The front half of a through rod carries a 60 kg load on an air cylinder and sees up to 9 kN in tension when a stop lands; 3,000 a year, in card dust. Take z = 0 at the shoulder that clamps the piston stack, outward positive: the stack is 87.6 mm long with 14 mm bores, and behind it the rear rod offers a 14 mm pilot bore 6 mm deep, then M12 x 1.25 to 26 mm. Outward, the rod runs in a 20.02 mm bronze bush and nitrile seals; with the rod in, the cylinder's nose ends at z = 136.4, and the customer's M16 x 1.5 thread, 32 mm long, must start from a shoulder at z = 146.4. The joint needs a preload above the 9 kN, and a spanner must be able to hold the rod.

Seals and a bush call for a hard, smooth shank. I use C45 from 20 mm ground bar, ground to 19.93 mm and hard chromed to about 19.97 mm, which leaves 0.05 mm of play.

The stud is 13.97 mm through the stack and 5 mm into the rear rod's pilot, so the two rods line up by a plain fit and not by the thread. Then come 18 mm of M12 x 1.25. Tightened to 28 N m it pulls 28 / (0.2 × 0.012) = 11.7 kN, more than the blow, so the joint should stay shut. At the 9.8 mm thread relief that is 155 MPa.

Spanner flats, 17 mm across and 8 mm long, lie just behind the M16 shoulder. The rod is turned down to 19.4 mm there, so burrs from a spanner can't score seals when the caps are slid on. This neck and its lead-in begin 1 mm outside the nose, so the seals always ride on chrome.

The part in FreeCAD (millimetres):

```python
"""Front rod."""

from math import radians, tan

import FreeCAD as App
import Part
from FreeCAD import Vector

STROKE = 100
OVERTRAVEL = 0.4  # keeps the stroke within +2/-0 whatever the pieces' tolerances
TRAVEL = STROKE + OVERTRAVEL
BODY_LENGTH = 106 + STROKE
ROD_STANDOUT = 37  # ISO 15552 WH: shoulder to cap face with the rod in
EDGE = 0.3
LEAD = 0.5
CAP_LENGTH = 30
SPIGOT_LENGTH = 6
BARREL_LENGTH = BODY_LENGTH - 2 * CAP_LENGTH
PISTON_REACH = BARREL_LENGTH - 2 * SPIGOT_LENGTH - TRAVEL  # over its two buffers
BUFFER_THICK = 5
PISTON_WEB = PISTON_REACH - 2 * BUFFER_THICK
STUD_BORE = 14
CUSHION_LENGTH = 32
STACK = PISTON_WEB + 2 * CUSHION_LENGTH
ROD_SIZE = 20
ROD_D = ROD_SIZE - 0.07  # ground size; the middle of 20 f7 once chromed
SHANK_LENGTH = BODY_LENGTH / 2 + ROD_STANDOUT + TRAVEL / 2 - STACK / 2
NECK_D, NECK_LENGTH, NECK_LEAD, ROD_AF = 19.4, 8, 1, 17
THREAD_D = 16
THREAD_LENGTH = 32
THREAD_LEAD = 1.2
RELIEF_DEPTH, RELIEF_WIDTH = 1.1, 3.15
STUD_D, PILOT_LENGTH = STUD_BORE - 0.03, 5
JOINT_D = 12
JOINT_LENGTH = 18
CENTRE_D = 4  # 60 degree centre hole


def point_length(d, angle):
    """Height of the cone that a drill of this diameter leaves."""
    return d / 2 / tan(radians(angle / 2))


def half_section(*points):
    """A round piece's half section through (diameter, z) points, to be revolved about z."""
    corners = [Vector(d / 2, 0, z) for d, z in points]
    return Part.Face(Part.makePolygon(corners + corners[:1]))


def revolve(section):
    return section.revolve(Vector(0, 0, 0), Vector(0, 0, 1), 360)


def groove(inner_d, outer_d, start, width):
    return revolve(half_section((inner_d, start), (outer_d, start), (outer_d, start + width), (inner_d, start + width)))


def rod_end_profile():
    """From the tip back to the shank: thread, shoulder, the neck that carries the flats, and a lead-in for the seals."""
    tip, neck = SHANK_LENGTH + THREAD_LENGTH, SHANK_LENGTH - NECK_LENGTH
    return [(THREAD_D - 2 * THREAD_LEAD, tip), (THREAD_D, tip - THREAD_LEAD), (THREAD_D, SHANK_LENGTH),
            (NECK_D - 2 * LEAD, SHANK_LENGTH), (NECK_D, SHANK_LENGTH - LEAD),
            (NECK_D, neck), (ROD_D, neck - NECK_LEAD)]


def stud_profile():
    """From the stud's tip up to the shank: joint thread, the seat of the piston stack, and the clamping shoulder."""
    pilot = -STACK - PILOT_LENGTH
    tip = pilot - JOINT_LENGTH
    return [(JOINT_D - 2, tip), (JOINT_D, tip + 1), (JOINT_D, pilot), (STUD_D - 2 * LEAD, pilot),
            (STUD_D, pilot + 2 * LEAD), (STUD_D, 0), (ROD_D - 2 * EDGE, 0), (ROD_D, EDGE)]


stud = stud_profile()
tip = stud[0][1]
rod = revolve(half_section((0, tip + point_length(CENTRE_D, 60)), (CENTRE_D, tip), *stud,
                           *reversed(rod_end_profile()), (0, SHANK_LENGTH + THREAD_LENGTH)))

# thread reliefs
rod = rod.cut(groove(THREAD_D - 2 * RELIEF_DEPTH, ROD_SIZE, SHANK_LENGTH, RELIEF_WIDTH))
rod = rod.cut(groove(JOINT_D - 2 * RELIEF_DEPTH, ROD_SIZE, tip + JOINT_LENGTH - RELIEF_WIDTH, RELIEF_WIDTH))

# spanner flats
for y in (ROD_AF / 2, -ROD_AF / 2 - ROD_SIZE):
    rod = rod.cut(Part.makeBox(ROD_SIZE, ROD_SIZE, NECK_LENGTH, Vector(-ROD_SIZE / 2, y, SHANK_LENGTH - NECK_LENGTH)))

result = rod.removeSplitter()
Part.show(result)
```
